In a plastics granulator the cutter unit is tilted by 45 degrees above a flat steel deck. An upright on each side carries it; 300 uprights are needed a year.

Datum: the deck's top, straight below the rotor's axis. Places are given as (rearward, up).
- The rotor's axis is at (0, 599). The unit is 358 wide and is lowered between uprights 361 apart; shims fill the play.
- Each side of the unit has M16 threads at (-148.5, 549.5), (-49.5, 450.5) and (38.9, 362.1).
- Keep clear of a bearing flange of 95 radius about the rotor's axis, a hinge clip 23 across at (74, 404.5), a sliding pipe coupling of 66 radius about (-55, 168), and the motor's mount from 190 rearward.
- The belts pull at the rotor's axis, rearward and down at 45 degrees, with 4.6 kN on the left upright. Allow 350 kg for the unit and hopper, shared by both.

The three screws lie on a 45 degree line, but the pipe coupling takes the room below the middle one. So the stand is a post behind the coupling with an arm that reaches up and forward.

The post starts 16 mm behind the rotor's axis, 5 clear of the coupling, and is 144 wide. The belts' pull passes 361 mm from the middle of its foot: 4.6 kN x 0.361 m = 1.66 kN·m. On a section of 15 x 144 that is 32 MPa, low for S235.

The arm is 50 deep at its tip and deepens toward the post, as the bending does. A 60 mm radius eases the inner corner. Its upper edge runs 115 from the rotor's axis, which leaves 20 to the bearing flange and 18 to the hinge clip.

The holes are 17.5 for M16, so the unit can be shifted a little before it is tightened. One flat laser-cut plate, welded to the deck, does it all without a bend, and fits either side.

The part in FreeCAD (millimetres):

```python
"""Stand. y runs rearward and z up; the datum, on the deck's top below the rotor's axis, is at y = 310, z = 141."""

import math

import FreeCAD as App
import Part
from FreeCAD import Vector

RIGHT = Vector(1, 0, 0)
CLEAR = {4: 4.5, 5: 5.5, 6: 6.6, 8: 9, 10: 11, 12: 13.5, 16: 17.5}  # ISO 273 clearance holes


def outline(points):
    """A face in the YZ plane through corners (y, z) or (y, z, radius)."""
    corners = [Vector(0, p[0], p[1]) for p in points]
    edges = []
    last = first = None
    for i, p in enumerate(points):
        corner = corners[i]
        start = end = corner
        arc = None
        if len(p) == 3:
            radius = p[2]
            back = (corners[i - 1] - corner).normalize()
            ahead = (corners[(i + 1) % len(corners)] - corner).normalize()
            half = back.getAngle(ahead) / 2
            start = corner + back * (radius / math.tan(half))
            end = corner + ahead * (radius / math.tan(half))
            middle = corner + (back + ahead).normalize() * (radius / math.sin(half) - radius)
            arc = Part.Arc(start, middle, end).toShape()
        if last is None:
            first = start
        else:
            edges.append(Part.makeLine(last, start))
        if arc:
            edges.append(arc)
        last = end
    edges.append(Part.makeLine(last, first))
    return Part.Face(Part.Wire(edges))


UNDER = 135
DECK_THICK = 6
DECK = UNDER + DECK_THICK
ROTOR_Y, ROTOR_Z, TILT = 310, 740, 45
CUTTER = App.Placement(Vector(0, ROTOR_Y, ROTOR_Z), App.Rotation(Vector(1, 0, 0), -TILT))


def upright(v, w):
    """(y, z) of a point in the cutter's frame."""
    point = CUTTER.multVec(Vector(0, v, w))
    return point.y, point.z


HOUSING_V = 225
FOOT_W = -165
STAND_THICK, STAND_Y, STAND_SCREW_V, STAND_SCREW_W = 15, (326, 470), (-70, 70, 195), -140

head = STAND_SCREW_W + 25
profile = outline([(STAND_Y[0], DECK), (STAND_Y[1], DECK), (STAND_Y[1], 420, 20), (*upright(HOUSING_V, head), 10),
                   (*upright(-100, head), 10), (*upright(-100, FOOT_W), 10), (STAND_Y[0], 380, 60)])
stand = profile.extrude(RIGHT * STAND_THICK)
holes = [Part.makeCylinder(CLEAR[16] / 2, STAND_THICK, Vector(0, *upright(v, STAND_SCREW_W)), RIGHT)
         for v in STAND_SCREW_V]

result = stand.cut(holes)
Part.show(result)
```
